A short upright of 180 x 180 x 6 mm steel tube joins a gantry's truck to its beam. It needs an end plate at the top and at the bottom, the same part twice, so that the joint can be taken apart and comes back square.

Measured from the tube's axis, x along the travel:

- The mating pad has M10 threads at x ±108, y ±75.
- Two 8 mm dowels stand 10 mm out of the pad at x ±108, y 0.
- Cables pass through a 70 mm opening on the axis.
- The beam must be turned slightly and set square before the bolts are tightened.
- Worst load, at a buffer stop: 2 kN along x with a moment of 450 N m.
- Painted indoor machine with spray. Six pieces a year.

Strength asks little here. The moment pulls each bolt row with 450 / 0.216 = 2.1 kN, about 1 kN a bolt. The bolts stand 18 mm outside the tube, and the plate bends by 2,100 x 18 / (200 x 12² / 6) = 8 N/mm².

The dowels set the thickness: 12 mm takes their full 10 mm with 2 mm to spare. The plate is 250 x 200 mm S235, laser-cut with the 70 mm opening and welded to the tube. The holes are drilled and reamed only after that, because welding would pull them out of place.

One dowel hole is 8.0 mm and locates. The other is 8.5 mm, so the beam can turn about the first by 0.25 mm either way over 216 mm. The bolt holes are 11 mm and allow that movement.

With that play left in both plates, the joint would not come back square by itself: at each plate the beam could return 0.25 mm out over 216 mm, or 1.2 mm per metre, and twice that if it was set at one end of its play. So the top plate's 8.5 mm hole is filled with steel-filled epoxy round its waxed dowel. The beam is turned to the middle of its play there, and the epoxy hardens with the top bolts tight. The hole then fits that dowel without play, and the two plates are still made alike. The beam is then set square once at the bottom plate, which still has its 0.25 mm either way. That plate stays bolted, and the beam is taken off at the top. If the bottom plate is ever loosened, the beam must be set square again.

The part in build123d (millimetres):

```python
"""Wide flange."""

from math import hypot
from build123d import *

UP = (0, 0, 1)
LEFT = (-1, 0, 0)
RIGHT = (1, 0, 0)
FAR = (0, 1, 0)
BOTH = (-1, 1)
CLEAR = {3: 3.4, 4: 4.5, 5: 5.5, 6: 6.6, 8: 9, 10: 11}
LEAD_IN = 0.5  # chamfer at the mouth of a seat
DOWEL_D = 8
DOWEL_LOOSE = 8.5  # play to set the beam square; at the top plate it is filled with epoxy round the waxed dowel
PAD_L, PAD_T, PAD_BOLT_X, PAD_BOLT_IN, PAD_WAY = 250, 12, 108, 25, 70
WIDE_PAD = 200


def at(x=0, y=0, z=0, way=UP):
    """A place whose z axis points that way: a screw's head, or a hole's mouth, looks along it."""
    return Location(Plane((x, y, z), x_dir=FAR if way in (LEFT, RIGHT) else RIGHT, z_dir=way))


def corners(half_x, half_y):
    return [(i * half_x, j * half_y) for i in BOTH for j in BOTH]


def outline(points, plane=Plane.XY):
    """A face through points (u, v), or (u, v, r) where the corner is rounded."""
    face = Face(Wire.make_polygon([p[:2] for p in points]))
    for u, v, r in (p for p in points if len(p) == 3):
        face = face.fillet_2d(r, [min(face.vertices(), key=lambda c: hypot(c.X - u, c.Y - v))])
    return plane * (face if face.normal_at().Z > 0 else -face)


def cut(places, profile):
    with Locations(*[p if isinstance(p, Location) else at(*p) for p in places]):
        add(Solid.revolve(outline([(0, 0), *profile], Plane.XZ), 360, Axis.Z), mode=Mode.SUBTRACT)


def drill(places, d, depth):
    cut(places, [(d / 2, 0), (d / 2, -depth), (0, -depth)])


def seat(places, d, depth):
    """A reamed or bored hole with its lead-in."""
    cut(places, [(d / 2 + LEAD_IN, 0), (d / 2, -LEAD_IN), (d / 2, -depth), (0, -depth)])


def pad_bolts(width):
    return corners(PAD_BOLT_X, width / 2 - PAD_BOLT_IN)


PAD_DOWELS = [(s * PAD_BOLT_X, 0) for s in BOTH]
FLANGE_HOLES = (CLEAR[10], (DOWEL_D, DOWEL_LOOSE))


def pad(width, bolt_hole, dowel_holes):
    with BuildPart() as p:
        with BuildSketch():
            RectangleRounded(PAD_L, width, 5)
            Circle(PAD_WAY / 2, mode=Mode.SUBTRACT)
        extrude(amount=PAD_T)
        drill([(x, y, PAD_T) for x, y in pad_bolts(width)], bolt_hole, PAD_T)
        for (x, y), d in zip(PAD_DOWELS, dowel_holes):
            seat([(x, y, PAD_T)], d, PAD_T)
    return p.part


result = pad(WIDE_PAD, *FLANGE_HOLES)
```
